Under a robot's upper arm hangs a steel stop post that stands out 22 mm. The lowest 19 mm are its head, 22 x 36 mm with 3 mm corners; above the head the post narrows to a neck. The forearm's wall can touch it from either side, at 32° to the 22 mm faces and so first on a corner, about 150 mm from the elbow's axis, pushed by a drive torque of 95 N m, and this part must keep metal from metal in such a slow touch. In a fast crash the post itself gives way, so no more is asked; oil mist is about, and 300 are needed a year.

A slow touch brings 95 / 0.15 = 630 N, on a corner, where the head backs 19 mm of the rubber's height. With a modulus of about 45 MPa, a 3 mm corner flattens there to a strip about 3 mm wide. That is 630 / (3 x 19), about 11 MPa, and the forearm sinks in by about 0.5 mm of the 4 mm of rubber at the corner. This calls for a hard grade. I choose polyurethane of 95 Shore A, which also stands oil.

The shape is a cap moulded in one piece, 28 x 42 x 25 mm, with a pocket of 22 x 36 mm, 22 mm deep, that fits the head and runs 3 mm past it round the neck. This leaves 3 mm of rubber on all four sides and over the end. Since it wraps the head, the forearm meets rubber from either side, and the push presses the cap onto steel rather than peeling it off. It is bonded on. The even wall cures evenly in the mould, and the 3 mm outer corners leave no sharp upright edge to tear; the edge round the closed end stays square.

The part in CadQuery (millimetres):

```python
"""Elbow buffer, drawn upside down: its mouth lies on z = 0, and its closed end, at z = 25, points down on the robot."""

import cadquery as cq

ELBOW_BUFFER = (28, 42, 25)
STOP_HEAD = (22, 36, 19)
STOP_HEAD_R = 3
STOP_SKIN = 3


def rounded(w, h, r, amount):
    """A prism of a rounded rectangle."""
    return cq.Workplane("XY").rect(w, h).extrude(amount).edges("|Z").fillet(r)


buffer = rounded(*ELBOW_BUFFER[:2], 3, ELBOW_BUFFER[2]).cut(
    rounded(*STOP_HEAD[:2], STOP_HEAD_R, ELBOW_BUFFER[2] - STOP_SKIN)
)

result = buffer
```
